Where a drone's 100 litre spray tank rests on its rear load cells, this piece lets a steel pin reach into the tank without opening it to the liquid. Measured inward from the outer face of the tank's 3 mm HDPE wall, which has a 40 mm hole, the 20 mm pin comes from a load cell whose face is 8 mm outside and ends 16 mm inside, in a rubber bush of 32.3 mm outside diameter that runs from −4 to 12 mm; an M6 screw through the pin pulls its tip against a threaded insert, 11 x 15 mm. Each pin presses sideways with 490 N at rest and 1.9 kN in a hard landing, pesticide stands on the inner side for years, and 40,000 pieces are needed a year.

It has to join an HDPE wall for good and stay tight, so it is HDPE too, moulded as a closed cup and spin-welded on. The blind insert is moulded into its floor, with 3 mm of plastic behind it, and leaves no path for liquid.

The bush sits close to the plane of the wall. The pin's force then pulls along the wall and hardly tilts the cup. A flange 70 mm across and 4 mm thick spreads it: 1.9 kN over π x 70 x 3 mm² is 2.9 MPa on average, and about twice that at the worst point. A collar no wider than the hole would nearly double it.

The cup's side is about 4 mm thick and tapers a little, so that it enters the hole easily. The bore is a shade under the bush, which is pressed in.

CAD program (FreeCAD, mm):

```python
"""Tank socket. A closed spin-weld cup whose bush lies in the plane of the wall; its wide flange shears the wall with 6 MPa at 4 g"""

import FreeCAD as App
import Part
from FreeCAD import Vector


def turned(profile):
    """Revolves a profile of (radius, height)."""
    points = [Vector(r, 0, z) for r, z in profile]
    face = Part.Face(Part.makePolygon(points + points[:1]))
    return face.revolve(Vector(0, 0, 0), Vector(0, 0, 1), 360)


def post(d, start, end):
    return Part.makeCylinder(d / 2, end - start, Vector(0, 0, start))


def make_ring(d, bore, start, end):
    return turned([(bore / 2, start), (d / 2, start), (d / 2, end), (bore / 2, end)])


CELL_PIN_L = 24
CELL_GAP = 4
SOCKET_FLANGE = 4
INSERT_Z, INSERT_D, INSERT_L, INSERT_THREAD = CELL_PIN_L - CELL_GAP - SOCKET_FLANGE, 11, 15, 13


def make_socket_insert():
    """Closed at its far end. The load pin's tip is screwed against its face"""
    part = post(INSERT_D, INSERT_Z, INSERT_Z + INSERT_L)
    part = part.cut(make_ring(INSERT_D, INSERT_D - 2, INSERT_Z + 6, INSERT_Z + 9))
    return part.cut(post(6, INSERT_Z, INSERT_Z + INSERT_THREAD))


floor, end, r = INSERT_Z + 1, INSERT_Z + INSERT_L, INSERT_D / 2
part = turned([(16.1, -SOCKET_FLANGE), (35, -SOCKET_FLANGE), (34.8, 0), (20, 0), (19.6, 14), (15.5, 16), (15.3, floor + 3), (r + 3, floor + 3), (r + 2.6, end + 3),
               (0, end + 3), (0, end), (r - 1, end), (r - 1, floor), (12.1, floor), (12.2, 12), (15.9, 12)])

result = part.cut(make_socket_insert()).removeSplitter()
Part.show(result)
```
